Thirteen LEDs light a toy robot's face, and none may spill into its neighbour's shape. Datum: centre of the LED board's front face; x sideways, z up, mm. Eye centres are at (±32, 11.5), each with a ring 42 × 60, 5 wide, in four arcs split at top, bottom and sides. Its LEDs are at (±15.2, ±19.6) from the eye's centre. Inside are a 14 × 20 oval at (−4.8, 6.5) and an 11 disc at (6.3, −11.7), with an LED each. The smile, 31 wide, has its LED at (0, −31.5).

A diffusing film, curved to 164 radius, stands 17.5 ahead at z 4 and leans back 5°; it has Ø3.3 holes at z 39.9 and −15.9. The board fixes at (±47, −29), (0, 30) and (0, −5). The faceplate, 126 × 102 inside, has lugs at (±61, 40.5) and (±63, −35), their backs 4.4 behind the datum. The neck ball, 39 across, reaches up behind the chin: its centre is at (0, −58), 13.4 behind the datum. 60,000 a year.

Each LED gets its own chamber, walled from the board to the film. The walls stand on a 1.6 mm plate that lies flat on the board, and their ends are cut to the film's curve and lean, so no light crosses over the top. Two ring walls and four short ribs make an eye's arcs; a slanting rib parts oval and disc.

White ABS scatters the light within a chamber, which evens it out before it meets the film. The ring walls taper from 1.9 mm at the plate to between 1.4 and 1.8 at the film, so that they leave the mould, and stay hidden behind the dark strips between the shapes. The LEDs shine through 4 mm windows that flare forwards at 22°, all but the smile's. At 22° that one would open to 5.3 mm under a chamber 5.0 wide, and the walls there would catch the mould's core by 0.15 mm a side. It flares at 15° instead, to 4.9 mm.

Two pegs hold the film in register. Short bosses on the plate take the board's four screws from behind. At the corners, legs reach back inside the faceplate to lugs 2.8 mm thick that sit on its own, so one screw clamps both.

CAD program (CadQuery, mm):

```python
"""Baffle. Thirteen light chambers on a plate; their walls end under the diffuser.

The brief's datum lies at (0, -13.4, 168) here; x runs sideways, y to the back and z up.
"""

import math
import cadquery as cq

INNER_WALL = 1.7
DRAFT, RIB_DRAFT = 1, 0.6
LEAD_IN = 0.4
SHELL_CLEAR = 2.9
BOARD_PILOT = 1.65
BOARD_BOSS = 4.4
LUG_T, LUG_R = 2, 3.4
PIVOT_Z = 110
FACE_W, FACE_H, FACE_Z, FACE_FULLNESS = 130, 106, 169.5, 3.25
FACE_R = 172
FACE_Y = -40
FACE_APEX_Z = 158
FACE_SCREWS, FACE_SEAT, FACE_STACK = ((61, 208.5), (63, 133)), -11, 4.8
EYE_X, EYE_Z, EYE_W, EYE_H, EYE_LINE = 32, 179.5, 42, 60, 5
GLINT_AT = (-4.8, 6.5)
SPARK_AT = (6.3, -11.7)
SMILE_Z, SMILE_R, SMILE_ARC, SMILE_LINE = 136.5, 18.5, 96, 3.2
MASK_T = 0.5
DIFFUSER_T = 0.35
MASK_R = 165
MASK_AT, MASK_TILT, MASK_PEGS, MASK_PEG_D = (0, -31.8, 172), 5, (36, -20), 3
BAFFLE_Y, BAFFLE_T, CHAMBER_WALL, LED_WINDOW, LED_FLARE = -15, 1.6, 1.35, 4, 22
SMILE_FLARE = 15  # keeps the smile's window narrower than its chamber, so that the core comes out
FACE_BOARD_SCREWS = ((-47, 139), (47, 139), (0, 198), (0, 163))
NECK_R = 19.5
MASK = cq.Plane(
    origin=MASK_AT,
    xDir=(1, 0, 0),
    normal=(0, -math.cos(math.radians(MASK_TILT)), math.sin(math.radians(MASK_TILT))),
)
ORIGIN = cq.Vector(0, 0, 0)
BACK = cq.Vector(0, 1, 0)


def tan(degrees):
    return math.tan(math.radians(degrees))


def polar(radius, degrees):
    return radius * math.cos(math.radians(degrees)), radius * math.sin(math.radians(degrees))


def paired(*spots):
    return [(side * x, rest) for x, rest in spots for side in (1, -1)]


def quartered(spot):
    return paired(spot, (spot[0], -spot[1]))


def upright(x, y, z, along=(1, 0, 0)):
    """A workplane at a place, with its x axis along a direction; it faces the front."""
    return cq.Workplane(cq.Plane(origin=(x, y, z), xDir=along, normal=(0, -1, 0)))


def taper(start, end, d, draft):
    """A round pin that is d across at its start and grows by the draft."""
    start = cq.Vector(*start)
    way = cq.Vector(*end) - start
    if draft:
        return cq.Solid.makeCone(d / 2, d / 2 + way.Length * tan(draft), way.Length, start, way)
    return cq.Solid.makeCylinder(d / 2, way.Length, start, way)


def pins(spots, y0, y1, d, draft=0):
    return cq.Workplane().add([taper((x, y0, z), (x, y1, z), d, draft) for x, z in spots])


def rib(a, b, root, top, thickness):
    """A drafted rib between two places (x, z), from depth root to its top."""
    return (
        upright((a[0] + b[0]) / 2, root, (a[1] + b[1]) / 2, (b[0] - a[0], 0, b[1] - a[1]))
        .rect(math.dist(a, b), thickness + abs(top - root) * tan(RIB_DRAFT))
        .extrude(root - top, taper=RIB_DRAFT)
    )


def squircle(u, fullness):
    """A point on a rounded square, u turns from its lowest point."""
    x, z = polar(1, 360 * u - 90)
    r = (abs(x) ** fullness + abs(z) ** fullness) ** (-1 / fullness)
    return r * x, r * z


def face_edge(u):
    x, z = squircle(u, FACE_FULLNESS)
    x, z = FACE_W / 2 * x, FACE_Z + FACE_H / 2 * z
    return cq.Vector(x, FACE_Y + FACE_R - math.sqrt(FACE_R ** 2 - x ** 2 - (z - FACE_APEX_Z) ** 2), z)


def face_prism(grow, back, front=FACE_Y - 10):
    """The faceplate's outline, grown all round and drafted, between two depths."""
    def ring(y):
        out = grow + (y - face_edge(0.25).y) * tan(RIB_DRAFT)
        points = []
        for k in range(48):
            p = face_edge(k / 48)
            way = BACK.cross(face_edge(k / 48 + 1e-3) - face_edge(k / 48 - 1e-3)).normalized()
            points.append(cq.Vector(p.x, y, p.z) + way * out)
        whole = cq.Edge.makeSpline(points, periodic=True, parameters=list(range(49)))
        return cq.Wire.assembleEdges([whole.trim(0, 24), whole.trim(24, 48)])
    return cq.Workplane(obj=cq.Solid.makeLoft([ring(front), ring(back)], True))


def neck_relief():
    return pins([(0, PIVOT_Z)], -NECK_R - 1, 0, 2 * (NECK_R - 2), 12)


def face_lugs(y, thickness, inner):
    """Four lugs that reach from inside the faceplate's outline out to its screws."""
    lugs = cq.Workplane()
    for x, z in paired(*FACE_SCREWS):
        lugs = lugs.union(
            upright(x, y, z, (x, 0, z - FACE_Z))
            .center(-6, 0)
            .slot2D(12 + 2 * LUG_R, 2 * LUG_R)
            .extrude(-thickness)
        )
    return lugs.cut(face_prism(inner, 0)).cut(pins(paired(*FACE_SCREWS), y, y + thickness, SHELL_CLEAR))


def wall_profile(inner, outer):
    """A chamber wall's section, drafted on both sides, as (distance from the slot's middle line, y)."""
    lean = (BAFFLE_Y - FACE_Y) * tan(DRAFT)
    return [(inner, BAFFLE_Y), (outer, BAFFLE_Y), (outer - lean, FACE_Y), (inner + lean, FACE_Y)]


def wall_bend(profile):
    """The half-round end of a slot's wall, below the origin."""
    return cq.Workplane("XY").polyline(profile).close().revolve(180, (0, 0), (0, 1))


def eye_ring(inner, outer):
    """A wall round each eye, between two offsets from the eye's outline."""
    profile = wall_profile(EYE_W / 2 + inner, EYE_W / 2 + outer)
    straight = EYE_H - EYE_W
    side = cq.Workplane("XY").polyline(profile).close().extrude(straight / 2, both=True)
    half = wall_bend(profile).translate((0, 0, -straight / 2)).union(side)
    ring = half.union(half.rotate(ORIGIN, BACK, 180))
    return ring.translate((EYE_X, 0, EYE_Z)).union(ring.translate((-EYE_X, 0, EYE_Z)))


def smile(inner, outer):
    """A wall round the smile, between two offsets from its outline."""
    profile = wall_profile(SMILE_LINE / 2 + inner, SMILE_LINE / 2 + outer)
    end = wall_bend(profile).translate((SMILE_R, 0, 0)).rotate(ORIGIN, BACK, SMILE_ARC / 2)
    ring = end.union(end.mirror("XY"))
    for side in (1, -1):
        ring = ring.union(
            cq.Workplane("XY")
            .polyline([(SMILE_R + side * d, y) for d, y in profile])
            .close()
            .revolve(SMILE_ARC, (0, 0), (0, 1))
            .rotate(ORIGIN, BACK, -SMILE_ARC / 2)
        )
    return ring.rotate(ORIGIN, BACK, 90).translate((0, 0, SMILE_Z + SMILE_R))


def in_both_eyes(spot):
    return [(x + spot[0], z + spot[1]) for x, z in paired((EYE_X, EYE_Z))]


def face_leds():
    x, z = polar((EYE_W - EYE_LINE) / 2, 35)
    spots = [*quartered((x, z + (EYE_H - EYE_W) / 2)), GLINT_AT, SPARK_AT]
    return [place for spot in spots for place in in_both_eyes(spot)] + [(0, SMILE_Z)]


def mask_peg_spots():
    return [(0, MASK.toWorldCoords((0, y, 0)).z) for y in MASK_PEGS]


back, leg_out = BAFFLE_Y + BAFFLE_T, -INNER_WALL - 0.25
root = CHAMBER_WALL + 2 * (BAFFLE_Y - MASK_AT[1]) * tan(DRAFT)
peg_spots = mask_peg_spots()

chambers = (
    eye_ring(0.3, 0.3 + root)
    .union(eye_ring(-EYE_LINE - 0.3 - root, -EYE_LINE - 0.3))
    .union(smile(0.9, 0.9 + root))
)
for x, z in paired((EYE_X, EYE_Z)):
    for dx, dz, reach in ((1, 0, EYE_W / 2), (-1, 0, EYE_W / 2), (0, 1, EYE_H / 2), (0, -1, EYE_H / 2)):
        a, b = ((x + dx * r, z + dz * r) for r in (reach - EYE_LINE - 1, reach + 1))
        chambers = chambers.union(rib(a, b, BAFFLE_Y, FACE_Y, CHAMBER_WALL))
    chambers = chambers.union(rib((x - 14.4, z - 11), (x + 15, z + 3), BAFFLE_Y, FACE_Y, CHAMBER_WALL))  # between glint and spark
chambers = chambers.union(pins(peg_spots, BAFFLE_Y, FACE_Y, BOARD_BOSS + 0.4, -RIB_DRAFT))
under_diffuser = cq.Solid.makeCylinder(MASK_R - MASK_T - DIFFUSER_T, 200, cq.Vector(0, -100, -MASK_R), BACK)
chambers = chambers.intersect(cq.Workplane(obj=under_diffuser.moved(cq.Location(MASK))))

legs = (
    face_prism(leg_out, FACE_SEAT + FACE_STACK)
    .cut(face_prism(leg_out - BAFFLE_T, 0))
    .intersect(cq.Compound.makeCompound(pins(paired(*FACE_SCREWS), BAFFLE_Y, 0, 21, -2).vals()))
)

baffle = (
    face_prism(leg_out - 0.4, back, BAFFLE_Y)
    .union(chambers)
    .union(legs)
    .union(face_lugs(FACE_SEAT + LUG_T, FACE_STACK - LUG_T, leg_out - BAFFLE_T / 2))
)
for spot, y in zip(peg_spots, MASK_PEGS):
    tip = MASK.toWorldCoords((0, y, 1.2)).y
    baffle = baffle.union(pins([spot], BAFFLE_Y - 1, tip, MASK_PEG_D + 0.1, -RIB_DRAFT))
baffle = baffle.union(pins(FACE_BOARD_SCREWS, BAFFLE_Y, BAFFLE_Y - 5, BOARD_BOSS + 0.2, -DRAFT))

# Cored holes that narrow by the draft, with a lead-in at the mouth
lead = back - LEAD_IN
baffle = (
    baffle
    .cut(pins(FACE_BOARD_SCREWS, lead, BAFFLE_Y - 4, BOARD_PILOT, -RIB_DRAFT))
    .cut(pins(FACE_BOARD_SCREWS, lead, back, BOARD_PILOT, 45))
    .cut(pins(peg_spots, back, BAFFLE_Y - 11, 2.6, -DRAFT))
    .cut(pins(face_leds()[:-1], back, BAFFLE_Y, LED_WINDOW, LED_FLARE))
    .cut(pins(face_leds()[-1:], back, BAFFLE_Y, LED_WINDOW, SMILE_FLARE))
    .cut(neck_relief())
)

result = baffle
```
